- Joins the site's suction pipe to the top of a vacuum pump's check valve.
- Pipe: 2 inch, ISO 228 thread (59.6 mm), needing 24 mm of engagement. It is tightened with a pipe wrench, and some of its weight hangs here.
- Valve top: a flat face 122 mm across with four M8 threads, 15 mm deep, on a 100 mm circle.
- In that face lie an O-ring, in a groove from 70 to 80 mm diameter, and the 65 mm rim of a strainer basket with a mouth of about 52 mm. This part must keep both in place.
- M8 bolts with spring washers 14.8 mm across.
- Damp air under vacuum; 1 bar presses from outside, about 0.5 kN on the O-ring's circle.
- Outdoor damp and frost. 150 a year.

A threaded neck on a bolted plate, with ribs between them, is a natural casting. I make it in grey iron, turn the face, bore and thread in the lathe, and drill the bolt holes in a jig.

The underside is flat and plain, since the grooves are in the valve. Its 52 mm bore matches the strainer's mouth, so the face covers the 65 mm rim and traps it.

The neck is 40 mm high, with thread down to 12 mm above the face: 28 mm for a pipe that needs 24. It is about 78 mm across, which leaves some 9 mm of iron round the thread against the wedging of a tight pipe. Even the fillet at its root clears the spring washers by 1 mm.

The plate is 10 mm thick with 9 mm holes. Four ribs stand between the bolts and carry the wrench's pull and the pipe's weight into the plate.

The part in OpenSCAD (millimetres):

```openscad
// Suction flange.

$fn = 192;

// G2: ISO 228 pipe thread
G2_D = 59.614;
G2_PITCH = 2.309;
G2_BORE = 52;
DRAFT = 1.5;
EDGE = 0.5;

FLANGE_PCD = 100;
RIB_T = 8;
TOP_FLANGE_D = 122;
TOP_FLANGE_T = 10;
SUCTION_H = 40;
SUCTION_D = 78;
SUCTION_THREAD_Z = 12;
SUCTION_STEP = 6;

// [diameter, z, fillet radius if any]
SUCTION_FLANGE = [
    [G2_BORE, 0],
    [TOP_FLANGE_D, 0],
    [TOP_FLANGE_D - 0.6, TOP_FLANGE_T, 1],  // the flange's upper rim
    [SUCTION_D + 1, TOP_FLANGE_T, 2],       // root of the neck
    [SUCTION_D - 1, SUCTION_H],
    [G2_D + 2 * EDGE, SUCTION_H],
    [G2_D, SUCTION_H - EDGE],
    [G2_D, SUCTION_THREAD_Z],
    [G2_D - G2_PITCH, SUCTION_THREAD_Z],
    [G2_D - G2_PITCH, SUCTION_STEP],
    [G2_BORE, SUCTION_STEP],
];

ARC_STEPS = 16;
SINK = 1;  // depth of the rib roots inside the flange
EPS = 0.01;

function unit(v) = v / norm(v);

// Points of the corner b between a and c, rounded by r.
function corner(a, b, c, r) =
    let (
        d = unit(b - a),
        e = unit(c - b),
        turn = atan2(cross(d, e), d * e),
        side = sign(turn),
        centre = b - d * r * tan(abs(turn) / 2) + side * r * [-d[1], d[0]],
        start = atan2(d[1], d[0]) - 90 * side
    )
    [for (k = [0 : ARC_STEPS])
        let (angle = start + turn * k / ARC_STEPS)
        centre + r * [cos(angle), sin(angle)]];

// Revolves a section about z.
module turned(section) {
    n = len(section);
    pts = [for (p = section) [p[0] / 2, p[1]]];
    rotate_extrude()
        polygon([
            for (i = [0 : n - 1])
                each len(section[i]) == 3
                    ? corner(pts[(i + n - 1) % n], pts[i], pts[(i + 1) % n], section[i][2])
                    : [pts[i]]
        ]);
}

module suction_ribs() {
    height = SUCTION_H - TOP_FLANGE_T - 4;
    root_t = RIB_T + 1 + 2 * SINK * tan(DRAFT);
    tip_t = RIB_T + 1 - 2 * height * tan(DRAFT);

    intersection() {
        turned([
            [SUCTION_D - 6, TOP_FLANGE_T - SINK],
            [106, TOP_FLANGE_T - SINK],
            [106, TOP_FLANGE_T],
            [SUCTION_D - 2, SUCTION_H - 4],
            [SUCTION_D - 6, SUCTION_H - 4],
        ]);
        for (a = [0 : 90 : 270])
            rotate(a)
                translate([SUCTION_D / 2 + 4, 0, TOP_FLANGE_T - SINK])
                    linear_extrude(height = height + SINK, scale = [1, tip_t / root_t])
                        square([22, root_t], center = true);
    }
}

module bolt_holes() {
    for (a = [45 : 90 : 315])
        rotate(a)
            translate([FLANGE_PCD / 2, 0, -EPS])
                cylinder(d = 9, h = TOP_FLANGE_T + 1 + EPS);
}

difference() {
    union() {
        // takes a G2 pipe
        turned(SUCTION_FLANGE);
        suction_ribs();
    }
    bolt_holes();
}
```
